This cover closes the left side of a ball robot's cabinet, over a 230 V power supply and a belt drive. 1,500 a year, indoor use.

Datum: floor level under the ball column; u rearward, v up, heights outward from the cabinet's side plane.

- Cabinet edge: u −277 to 143, v 80 to 311; top corners 52 mm radius in front, 9 behind.
- Inside: supply at u −72 to 122, v 112 to 168, 26 high; pulleys at (−191, 170), radius 31, and (−131, 249), radius 14, both 25 high.
- Steel plate level with the side plane, with 4 mm holes at (120, 293), (−252, 262), (−242, 95), (102, 93), reached from within.
- Round badge with a 43.9 mm spigot at (−131, 239).
- Air for the supply through openings no wider than 2.5 mm.
- No fixings visible outside; at most 45 mm high.

The cover encloses mains equipment, so I choose flame-retardant ABS, injection moulded with a 2.5 mm wall. It rises in steps: a 16 mm skirt round the cabinet's edge, then a panel at 26 and a relief at 31. Under the relief there is 28.5 mm of room, 2.5 over the supply and 3.5 over the shaft ends. Above the skirt the sides slope 15°, so they leave the mould easily and stiffen a large, flat face. A bulge at 37 mm carries the badge in a 44 mm hole.

Four bosses run from the skirt's face down to the plate. Each has a blind hole 12 mm deep for a thread-forming screw from inside, so the outer face stays clean. Over the supply's rear half are 36 slots of 18 × 2 mm, about 1,300 mm² in all. They are narrower than the limit and cut straight through in the direction of pull, so they need no slides.

CAD program (build123d, mm):

```python
"""Left cover. x is u and y is v; it is built with its heights toward +z, then mirrored, so that outward is -z."""

import functools
import math
from build123d import *

WALL, DRAFT, RIB_DRAFT = 2.5, 1, 0.5  # mouldings
SHEET = 2
PILOT = {2.2: 1.7, 2.9: 2.3, 3.5: 2.8}  # for thread-forming screws
CUT = Mode.SUBTRACT
DECK = 80
FRONT, REAR, ROOF, BAND_W = -277, 143, 311, 60
FRONT_R = 52
REAR_R = 9
PLATE_X = 28
STIR_Y = -131
SKIRT_H, PANEL_H, RELIEF_H, BULGE_H, RELIEF_SLOPE = 16, 26, 31, 37, 15  # levels of a side cover
PANEL = [(130, 112, 7), (130, 277, 7), (-120, 277, 7), (-120, 112, 7)]
RELIEF = [(133, 103, 7), (133, 177, 7), (-58, 177, 14), (-58, 292, 8), (-196, 292, 14), (-290, 103, 66)]
BULGE = [(-55, 236, 7), (-55, 295, 7), (-183, 295, 10), (-183, 202, 34), (-122, 202, 26), (-98, 236, 16)]
BADGE = (STIR_Y, 239)
BADGE_SPIGOT = 44
VENT, VENT_PITCH, VENT_COUNT, VENT_AT = (18, 2), (23, 4.4), (3, 12), (77, 141)
LEFT_COVER_SCREWS = [(120, 293), (-252, 262), (-242, 95), (102, 93)]


def lean(height, degrees=DRAFT):
    """How far a drafted wall moves over its height."""
    return abs(height) * math.tan(math.radians(degrees))


def disc(d, *places):
    with BuildSketch() as sketch:
        with Locations(*(places or [(0, 0)])):
            Circle(d / 2)
    return sketch.sketch


def path(*points):
    """A closed outline of lines; a point (x, y, "arc") is the middle of an arc between its neighbours."""
    with BuildSketch() as sketch:
        with BuildLine():
            for before, point, after in zip(points[-1:] + points[:-1], points, points[1:] + points[:1]):
                if len(point) == 3:
                    ThreePointArc(before, point[:2], after)
                elif len(after) == 2 and math.dist(point, after) > 1e-6:
                    Line(point, after)
        make_face()
    return sketch.sketch


def rounded(corners, grow=0):
    """The points, for path(), of a polygon of corners (x, y, radius) whose edges are moved out by grow."""
    spots = [Vector(*c[:2]) for c in corners]
    sense = math.copysign(1, sum(a.cross(b).Z for a, b in zip(spots, spots[1:] + spots[:1])))
    points = []
    for k, corner in enumerate(corners):
        come, go = (spots[k] - spots[k - 1]).normalized(), (spots[(k + 1) % len(spots)] - spots[k]).normalized()
        out = Vector(come.Y + go.Y, -come.X - go.X) * (sense / (1 + come.dot(go)))
        tip, half = spots[k] + out * grow, math.acos(come.dot(go)) / 2
        if len(corner) < 3:
            points.append((tip.X, tip.Y))
            continue
        r = max(corner[2] + grow * math.copysign(1, sense * come.cross(go).Z), 0.5)
        a, b, c = tip - come * (r * math.tan(half)), tip + (go - come).normalized() * (r / math.cos(half) - r), tip + go * (r * math.tan(half))
        points += [(a.X, a.Y), (b.X, b.Y, "arc"), (c.X, c.Y)]
    return points


def outline(corners, grow=0):
    return path(*rounded(corners, grow))


def rise(sketch, z0, z1, taper=0, mode=Mode.ADD, on=Plane.XY, edge=0):
    """Extrudes a sketch from z0 to z1 over the plane 'on'. It narrows by taper degrees, and its far edge is rounded by edge."""
    solids = []
    for face in sketch.faces():
        with BuildPart() as feature:
            extrude(face, abs(z1 - z0), dir=(0, 0, 1))
            if taper:
                draft(feature.faces().sort_by(Axis.Z)[1:-1], Plane.XY, taper)
            if edge:
                fillet(feature.faces().sort_by(Axis.Z)[-1].outer_wire().edges(), edge)
        solid = feature.part.solid()
        solids.append(on.location * Pos(0, 0, z0) * (solid if z1 > z0 else solid.mirror(Plane.XY)))
    add(solids, mode=mode)


def bore(d, places, z0, z1, on=Plane.XY):
    rise(disc(d, *places), z0, z1, mode=CUT, on=on)


def cored(d, places, mouth, end, on=Plane.XY):
    """A moulded hole: d at its end, and wider at its mouth by the draft."""
    rise(disc(d + 2 * lean(end - mouth, RIB_DRAFT), *places), mouth, end, RIB_DRAFT, CUT, on)


@functools.cache
def cover_body(wall):
    """A side cover's outer body, or with a wall the room inside it; in (u, v, height over the rim)."""
    skirt = [(REAR, DECK + 1, 9), (REAR, ROOF, REAR_R), (FRONT, ROOF, FRONT_R), (FRONT, DECK + 1, 9)]
    with BuildPart() as part:
        rise(outline(skirt, -wall), 0, SKIRT_H - wall, 3, edge=6.5 - wall)
        for shape, root, top in ((PANEL, 8, PANEL_H), (RELIEF, 7, RELIEF_H), (BULGE, 9, BULGE_H)):
            rise(outline(shape, 1 + lean(top - wall - root, RELIEF_SLOPE) - wall * 0.8), root, top - wall, RELIEF_SLOPE, edge=6 - wall)
    return part.part


def side_cover(screws, hole):
    with BuildPart() as part:
        add(cover_body(0))
        add(cover_body(WALL), mode=CUT)
        for at, height in screws:
            rise(disc(8.5, at), height - WALL, PLATE_X + SHEET - BAND_W / 2, DRAFT)
            cored(hole, [at], *((height, 0) if hole > 4 else (0, height - 4)))
        with BuildSketch(mode=Mode.PRIVATE) as vents:
            with Locations(VENT_AT), GridLocations(*VENT_PITCH, *VENT_COUNT):
                Rectangle(*VENT)
        rise(vents.sketch, RELIEF_H - WALL, RELIEF_H, mode=CUT)
    return part.part


with BuildPart() as part:
    add(side_cover([(at, SKIRT_H) for at in LEFT_COVER_SCREWS], PILOT[3.5] - 0.1))
    bore(BADGE_SPIGOT, [BADGE], BULGE_H - WALL, BULGE_H)
    mirror(about=Plane.XY, mode=Mode.REPLACE)

result = part.part
```
